We need the moving top plate of a one-axis fine stage, 200 a year. Customers bolt up to 2 kg to it, and it moves at most 0.15 mm either way along x. Datum: middle of its underside, in mm.

It stands on two steel pads of the carriage, 5 wide in x and 13 long in y with round ends, centred at x −25 and 10.5, y 12.5. They rise 0.5 above the datum. Each has two M3 threads, 8 apart in y. The fixed frame lies only 0.3 below the rest of the plate, and no customer's screw may reach it.

On top: M3 holes at the corners and mid-sides of a 32 mm square; M4 holes on the centre lines, 25 from the middle. M4 cap screws at ±25/±25 belong to the base and must pass from above. Plan 60 × 60, thickness up to 5.7: the stage is 20 high, and the plate's underside lies 14.3 above its foot. Moving mass slows the control, so keep it down. Dry, 10 to 30 °C.

Steel pads and a 10 K swing speak for a steel plate: aluminium would grow about 4 µm more between pads 35.5 mm apart. C45 also gives threads that stand repeated use. The plate is milled, ground on top and blackened.

Thickness is 5.7 mm. The M3 heads sink 3.3 mm, the pads enter 0.5, and 1.9 mm remains under each head. Customers' threads are blind, 4 mm deep for M3 and 3.8 for M4, with 0.8 mm of steel below the core holes, so a long screw bottoms before it can reach the frame.

Eight pockets in the underside, 3.8 mm deep, take out about 32 g; the place over the outer pad stays solid. One pad pocket fits with 0.06 mm of play and locates the plate. The other is 0.4 mm wider than its pad in x, so it only sets the angle. Corner notches of 9.5 mm with a 5 mm radius let the M4 heads through.

The part in CadQuery (millimetres):

```python
"""Table."""

import cadquery as cq

SIZE = 60
HALF = SIZE / 2
HEIGHT = 20
BASE_T = 6
BODY_T = 8
BODY_TOP = BASE_T + BODY_T
TABLE_GAP = 0.3
TABLE_Z = BODY_TOP + TABLE_GAP
TABLE_T = HEIGHT - TABLE_Z
NOTCH, NOTCH_R = 9.5, 5  # key clearance over the mounting screws
TIP_R = 0.5  # upright edges beside the notches
TABLE_EDGE = 0.4
LEAD_IN = 0.2
GRID_M3, CROSS_M4 = 16, 25
M3_SINK, M4_SINK = 3.7, 4.4
TABLE_CORE_DEEP, TABLE_TAP_DEEP = 4.9, {3: 4, 4: 3.8}  # blind, so that no screw reaches what stands still
HOLLOW_DEEP, HOLLOW_R = 3.8, 2.5  # pockets under the table cut the moving mass
HOLLOW_MID, HOLLOW_STEP, HOLLOW_ALONG, HOLLOW_OUT = 12, 5, (5.5, 17.5), (20.5, 27.5)
COARSE = {1.6: 0.35, 2: 0.4, 3: 0.5, 4: 0.7}
CLEAR = {2: 2.4, 3: 3.4}
M3_BORE, M3_BORE_DEEP = 6, 3.3
TABLE_SCREW_X, TABLE_SCREW_Y, TABLE_SCREW_PITCH = (-25, 10.5), 12.5, 8
TABLE_SCREWS = [(x, TABLE_SCREW_Y + side * TABLE_SCREW_PITCH / 2) for x in TABLE_SCREW_X for side in (-1, 1)]
PAD_W, PAD_IN = 5, 0.5  # two oblong pads pilot the table
PAD_L = TABLE_SCREW_PITCH + PAD_W
PAD_PLAY = 0.06
PAD_SLOT = 0.4


def oblong(x0, x1, y0, y1, deep, r):
    return (
        cq.Workplane("XY")
        .center((x0 + x1) / 2, (y0 + y1) / 2)
        .rect(x1 - x0, y1 - y0)
        .extrude(deep)
        .edges("|Z")
        .fillet(r)
    )


def notched_square():
    """The table's blank, a square with its four corners notched."""
    across = SIZE - 2 * NOTCH
    up = (True, True, False)
    return (
        cq.Workplane("XY")
        .box(SIZE, across, TABLE_T, centered=up)
        .union(cq.Workplane("XY").box(across, SIZE, TABLE_T, centered=up))
        .edges("|Z")
        .filter(lambda e: max(abs(e.Center().x), abs(e.Center().y)) < HALF - 1)
        .fillet(NOTCH_R)
        .edges("|Z and (>X or <X or >Y or <Y)")
        .fillet(TIP_R)
    )


def pad_pocket(x, wider=0, longer=0):
    w, l = (PAD_W + wider) / 2, (PAD_L + longer) / 2
    return oblong(x - w, x + w, TABLE_SCREW_Y - l, TABLE_SCREW_Y + l, PAD_IN, PAD_W / 2 - 0.1)


TABLE_M3 = [(i * GRID_M3, j * GRID_M3) for i in (-1, 0, 1) for j in (-1, 0, 1) if i or j]
TABLE_M4 = [(CROSS_M4, 0), (0, CROSS_M4), (-CROSS_M4, 0), (0, -CROSS_M4)]


def pad_pockets():
    """The first pocket locates the table, the second only clocks it"""
    return [pad_pocket(x, wider, PAD_PLAY) for x, wider in zip(TABLE_SCREW_X, (PAD_PLAY, PAD_SLOT))]


def table_hollows():
    """One pocket in the middle and two along each edge, but none over the outer pad"""
    a, b, r = HOLLOW_MID, HOLLOW_STEP, HOLLOW_R
    middle = (
        cq.Workplane("XY")
        .polyline([(-a, -a), (a, -a), (a, b - 1), (b, b - 1), (b, a), (-a, a)])
        .close()
        .extrude(HOLLOW_DEEP)
        .edges("|Z and (<X or >X or >Y)")
        .fillet(r)
        .edges(cq.selectors.NearestToPointSelector((b, b - 1, HOLLOW_DEEP / 2)))
        .fillet(1)
    )
    pair = [
        oblong(*HOLLOW_ALONG, *HOLLOW_OUT, HOLLOW_DEEP, r),
        oblong(-HOLLOW_ALONG[1], -HOLLOW_ALONG[0], *HOLLOW_OUT, HOLLOW_DEEP, r),
    ]
    return [middle] + [
        pocket.rotate((0, 0, 0), (0, 0, 1), 90 * k)
        for k in range(4)
        for i, pocket in enumerate(pair)
        if (k, i) != (1, 0)
    ]


table = notched_square().faces(">Z").edges().chamfer(TABLE_EDGE)
for pocket in pad_pockets() + table_hollows():
    table = table.cut(pocket)

table = table.faces(">Z").workplane(origin=(0, 0, TABLE_T))
for d, mouth, places in ((3, M3_SINK, TABLE_M3), (4, M4_SINK, TABLE_M4)):
    table = (
        table.pushPoints(places)
        .hole(d - COARSE[d], TABLE_CORE_DEEP)
        .pushPoints(places)
        .cskHole(d, mouth, 90, TABLE_TAP_DEEP[d])
    )
table = (
    table.pushPoints(TABLE_SCREWS)
    .cboreHole(CLEAR[3], M3_BORE, M3_BORE_DEEP)
    .pushPoints(TABLE_SCREWS)
    .cskHole(CLEAR[3], M3_BORE + 2 * LEAD_IN, 90)
)

result = table
```
